Each shelf holds eight part-filled 10 ml syringes for a robot to take, tips outward and up at 45°, 40 mm apart. A rack has twenty shelves, so we need 200 a year.

A syringe has a 16 mm barrel, a finger flange 30 mm across and a thumb plate of 16 mm at the bottom end, 38 mm behind the flange. The plate's lower edge has a 1.5 mm chamfer. It is pushed in thumb plate first, at any roll, and must always come to rest in the same place.

The shelf hangs on two uprights whose faces are x = 0. Each has an M3 thread at y = ±160, z = 24, in the floor of a slot 6 mm wide and 5.5 mm deep. Shelves repeat every 120 mm in height. A flat plate will close each end.

Eight full syringes weigh under 0.2 kg, but the robot may nudge the shelf. Solvent drips happen, and the finish should be easy to wipe.

A syringe at 45° needs support at two points, so one strip is folded into two parallel sloping walls 68 mm apart. The part is 1.52 mm 5052-H32, laser-cut and bent five times. At 200 a year that needs no tooling, and this alloy bends and welds well. It is anodised after the end plates are welded on.

The upper wall has eight 33 mm holes. They pass the 30 mm flange at any roll, with 7 mm of metal left between neighbours. The barrel then drops to the bottom of its hole, which sets its place. In the lower wall, 14 mm holes seat the 16 mm thumb plate by its chamfered edge and centre it. A third row of slots lies in the wall between. They stop short of the lowest bend, so with the end plates on, that fold alone would be a gutter that holds solvent 3.7 mm deep, some 6 ml, where a cloth hardly reaches. Three 6 mm drain holes on that bend line, at y = 0 and ±150, let it run out.

The folded section is about 107 mm high, within the 120 mm pitch, and stiff along its 336 mm length. A flange at the back takes the two M3 screws.

The model, in build123d:

```python
"""Rack shelf."""

import math
from collections import namedtuple
from build123d import *

PITCH = {2.5: 0.45, 3: 0.5, 4: 0.7, 5: 0.8, 6: 1, 8: 1.25, 10: 1.5, 12: 1.75, 16: 2}
CLEARANCE = {2.5: 2.9, 3: 3.4, 4: 4.5, 5: 5.5, 6: 6.6, 8: 9, 10: 11}
COUNTERBORE = {2.5: 5.5, 3: 6.5, 4: 8, 5: 10, 6: 11, 8: 15, 10: 18}
WAYS = {"+X": (1, 0, 0), "-X": (-1, 0, 0), "+Y": (0, 1, 0), "-Y": (0, -1, 0), "+Z": (0, 0, 1), "-Z": (0, 0, -1)}
Holes = namedtuple("Holes", "way level spots d depth kind screw sink frame", defaults=(0, 0, Location()))


def sin(angle):
    return math.sin(math.radians(angle))


def cos(angle):
    return math.cos(math.radians(angle))


def point(axis, level, spot):
    u, v = spot
    return {"X": (level, u, v), "Y": (u, level, v), "Z": (u, v, level)}[axis[-1]]


def across(axis, level):
    return {"X": Plane.YZ.offset(level), "Y": Plane.XZ.offset(-level), "Z": Plane.XY.offset(level)}[axis[-1]]


def sense(way):
    return 1 if way[0] == "+" else -1


def polar(r, angle, centre=(0, 0)):
    return centre[0] + r * cos(angle), centre[1] + r * sin(angle)


def grid(us, vs):
    return [(u, v) for u in us for v in vs]


def both(size, middle=0):
    return middle - size, middle + size


def tangents(corners):
    """The straight runs of an outline that goes anticlockwise round circles (u, v, r); r < 0 is a hollow corner."""
    runs = []
    for (u0, v0, r0), (u1, v1, r1) in zip(corners, corners[1:] + corners[:1]):
        out = math.degrees(math.atan2(v1 - v0, u1 - u0) - math.acos((r0 - r1) / math.hypot(u1 - u0, v1 - v0)))
        runs.append((polar(r0, out, (u0, v0)), polar(r1, out, (u1, v1)), out))
    return runs


def outline(axis, level, corners):
    """The face inside that outline, across an axis."""
    if len(corners) == 1:
        return across(axis, level) * Pos(*corners[0][:2]) * Face(Wire.make_circle(corners[0][2]))
    runs, edges = tangents(corners), []
    for (start, end, out), (after, _, next_out), (u, v, r) in zip(runs, runs[1:] + runs[:1], corners[1:] + corners[:1]):
        edges.append(Edge.make_line(start, end))
        if r:
            sweep = (next_out - out) % 360 if r > 0 else -((out - next_out) % 360)
            edges.append(Edge.make_three_point_arc(end, polar(r, out + sweep / 2, (u, v)), after))
    return across(axis, level) * Face(Wire(edges))


def prism(axis, start, end, corners, mode=Mode.ADD):
    """Extrudes an outline along an axis."""
    return extrude(outline(axis, start, corners), amount=abs(end - start), dir=point(axis, end - start, (0, 0)), mode=mode)


def clear(way, level, spots, screw, depth, sink=0, frame=Location()):
    """Clearance holes right through, counterbored by sink."""
    return Holes(way, level, spots, CLEARANCE[screw], depth, "through", screw, sink, frame)


def mouths(holes, below=0):
    """A place at the mouth of each hole, with z pointing out of it."""
    level = holes.level - sense(holes.way) * below
    return [holes.frame * Plane(point(holes.way, level, spot), z_dir=WAYS[holes.way]).location for spot in holes.spots]


def tap_drill(screw):
    return round(screw - PITCH[screw] + 0.01, 1 if screw > 3 else 2) if screw > 3 else screw - PITCH[screw]


def drilled_depth(holes):
    return holes.depth + 3 * PITCH[holes.screw] if holes.kind == "tapped" else holes.depth


def drill(rows, pilots=True):
    """Makes rows of holes. A blind thread has its tap drill 3 pitches deeper."""
    for holes in rows:
        with Locations(*mouths(holes)):
            if holes.sink:
                CounterBoreHole(holes.d / 2, COUNTERBORE[holes.screw] / 2, holes.sink, holes.depth)
            else:
                Hole(holes.d / 2, holes.depth)
            if holes.kind == "tapped" and pilots:
                Hole(tap_drill(holes.screw) / 2, drilled_depth(holes))
        if holes.kind == "blind":  # the drill's point
            with Locations(*mouths(holes, holes.depth)):
                Cone(0, holes.d / 2, 0.3 * holes.d, align=(Align.CENTER, Align.CENTER, Align.MAX), mode=Mode.SUBTRACT)


def strip(axis, start, end, path, t):
    """Sheet of thickness t whose middle follows a path across an axis, with bends of inner radius t."""
    runs = [(Vector(b) - Vector(a)).normalized() for a, b in zip(path, path[1:])]
    lefts = [Vector(-run.Y, run.X) for run in runs]
    sides = []
    for side in both(1):
        corners = [(*tuple(Vector(path[0]) + lefts[0] * side * t / 2)[:2], 0)]
        for at, a, b, left_a, left_b in zip(path[1:], runs, runs[1:], lefts, lefts[1:]):
            turn = math.copysign(1, a.cross(b).Z)
            centre = Vector(at) + (left_a + left_b) * (turn * 1.5 * t / (1 + a.dot(b)))
            corners.append((centre.X, centre.Y, -side * turn * (1.5 * t - side * turn * t / 2)))
        sides.append(corners + [(*tuple(Vector(path[-1]) + lefts[-1] * side * t / 2)[:2], 0)])
    prism(axis, start, end, sides[0] + sides[1][::-1])


RACK_UPRIGHT = 160
SHELF_T, SHELF_L, SYRINGE_D, SYRINGE_PITCH, SYRINGES = 1.52, 336, 16, 40, 8
SHELF_HOLE, THUMB_SEAT, SHELF_SCREW_Z = 33, 14, 24
SHELF_PATH = [(SHELF_T / 2, 33), (SHELF_T / 2, 9), (35, 9), (70, -26), (22, -74), (1, -53), (9, -45)]
SHELF_SEAT = Pos(57, 0, -13) * Rot(0, 45, 0)  # where the syringes pass the strip
SHELF_DROP, SYRINGE_SAG = 48 * math.sqrt(2) - SHELF_T / 2, 0.5
SHELF_YS, SYRINGE_LIFT = [(k - (SYRINGES - 1) / 2) * SYRINGE_PITCH for k in range(SYRINGES)], (SHELF_HOLE - SYRINGE_D) / 2
SHELF_SLOT = [(-20, 0, 7), (20, 0, 7)]
DRAIN_D, DRAIN_YS = 6, (-150, 0, 150)  # through the lowest bend, which would hold solvent between the end plates
SHELF_HOLES = [clear("+X", SHELF_T, grid(both(RACK_UPRIGHT), (SHELF_SCREW_Z,)), 3, SHELF_T),
               Holes("+Z", SHELF_T / 2, grid((SYRINGE_SAG - SYRINGE_LIFT,), SHELF_YS), SHELF_HOLE, SHELF_T, "through", frame=SHELF_SEAT),
               Holes("+Z", -SHELF_DROP, grid((SYRINGE_SAG,), SHELF_YS), THUMB_SEAT, SHELF_T, "through", frame=SHELF_SEAT),
               Holes("-Z", SHELF_PATH[4][1], grid(SHELF_PATH[4][:1], DRAIN_YS), DRAIN_D, 5, "through"),
               Holes("+Z", SHELF_T / 2, grid((0,), SHELF_YS), 14, SHELF_T, "through", frame=Pos(46, 0, -50) * Rot(0, 135, 0))]

with BuildPart() as shelf:
    strip("Y", *both(SHELF_L / 2), SHELF_PATH, SHELF_T)
    drill(SHELF_HOLES[:-1])
    for at in mouths(SHELF_HOLES[-1]):
        extrude(at * outline("Z", 0, SHELF_SLOT), amount=-SHELF_T, mode=Mode.SUBTRACT)

result = shelf.part
```
